This shaft links a pipette's thumb knob to the head of its piston. Heights count from the underside of a fixed shoulder in the handle, with the knob at rest.

- The shoulder is 2 mm thick, with a 4.2 mm hole that guides the shaft through 13.5 mm of downward travel.
- Under the shoulder an acetal stop collar, 3.96 mm in bore, fills −4 to 0 mm. It must not slip when someone pulls the button with an estimated 40 N.
- The piston head's top is at −5.5 mm and has a 4 mm hole in its middle. The shaft pushes on it with up to 7.6 N.
- From 16.5 mm upward come an M3 washer (0.5 mm), the knob's 6 mm floor with a 3.1 mm hole, a second washer and an M3 locknut 4 mm high.
- The locknut takes up to 0.53 N m. Meanwhile a socket, put on from below, holds the collar by its hexagon, 8 mm across flats.
- Quantity: 50,000 a year.

A thin shaft with one wide end, needed 50,000 times a year, suits cold heading. Turned from 7 mm bar, the 4 mm shank would waste 1 − 4²/7² = 67% of its section. The wire is 304 stainless steel.

- **Head, 7 × 1.5 mm:** it bears on the piston head around its 4 mm hole, and lies under the collar, so a pull on the button does not rely on the press fit. It still passes through the 8 mm socket. It takes 58 mm³, or 4.6 mm of wire, which is short enough to upset without buckling.
- **Shank, 4 mm:** it has 0.1 mm a side in the shoulder. A rolled knurl, drawn plain, grips the collar against turning.
- **Step, 22 mm from the lower end:** it carries the washer and knob. At full travel it is still 1 mm above the shoulder, so the full shank stays in the guide.
- **Thread, M3 × 0.5, rolled:** it ends 1 mm past the locknut. At its 2.39 mm root, 16 × 530 / (π × 2.39³) = 198 MPa of shear, which work-hardened 304 carries.

CAD program (OpenSCAD, mm):

```openscad
// Plunger shaft. z = 0 is its lower end, 5.5 mm below the shoulder's underside.
// shoulder_foot, shoulder_top and the names in _z count from the handle's mouth, 95 mm below that underside.

$fn = 96;

volume = 100;   // microlitres: the dose,
cushion = 1.5;  // and the stretch of the air that it hangs from
piston_d = 3.5;
stroke = round((volume + cushion) / (PI / 4 * pow(piston_d, 2)) * 10) / 10;
blow_out = 3;
shoulder_foot = 95;
shoulder_top = 97;
washer_t = 0.5;
shaft_d = 4;
shaft_head_d = 7;
shaft_thread = 3;
shaft_pitch = 0.5;
shaft_thread_len = 12;
shaft_neck = shaft_thread - 0.65 * shaft_pitch;  // the blank that the thread is rolled on
collar_h = 4;
flange_t = 1.5;
support_z = shoulder_top + blow_out;
knob_z = support_z + flange_t + stroke;
collar_z = shoulder_foot - collar_h;
shaft_z = collar_z - flange_t;
shaft_step = knob_z - washer_t - shaft_z;

head_fillet = 0.3;

// Half section of the head, with its outer corners rounded
module head_profile() {
    hull() {
        square([shaft_head_d / 2 - head_fillet, flange_t]);
        for (y = [head_fillet, flange_t - head_fillet])
            translate([shaft_head_d / 2 - head_fillet, y])
                circle(r = head_fillet);
    }
}

// Half section of the shaft, the neck and the thread
module shaft_profile() {
    step = shaft_step;
    r = shaft_d / 2;
    t = shaft_thread / 2;
    polygon([
        [0, 0], [r, 0], [r, step], [shaft_neck / 2, step],
        [shaft_neck / 2, step + 1], [t, step + 1],
        [t, step + shaft_thread_len], [0, step + shaft_thread_len]
    ]);
}

module shaft() {
    rotate_extrude()
        union() {
            head_profile();
            shaft_profile();
        }
}

shaft();
```
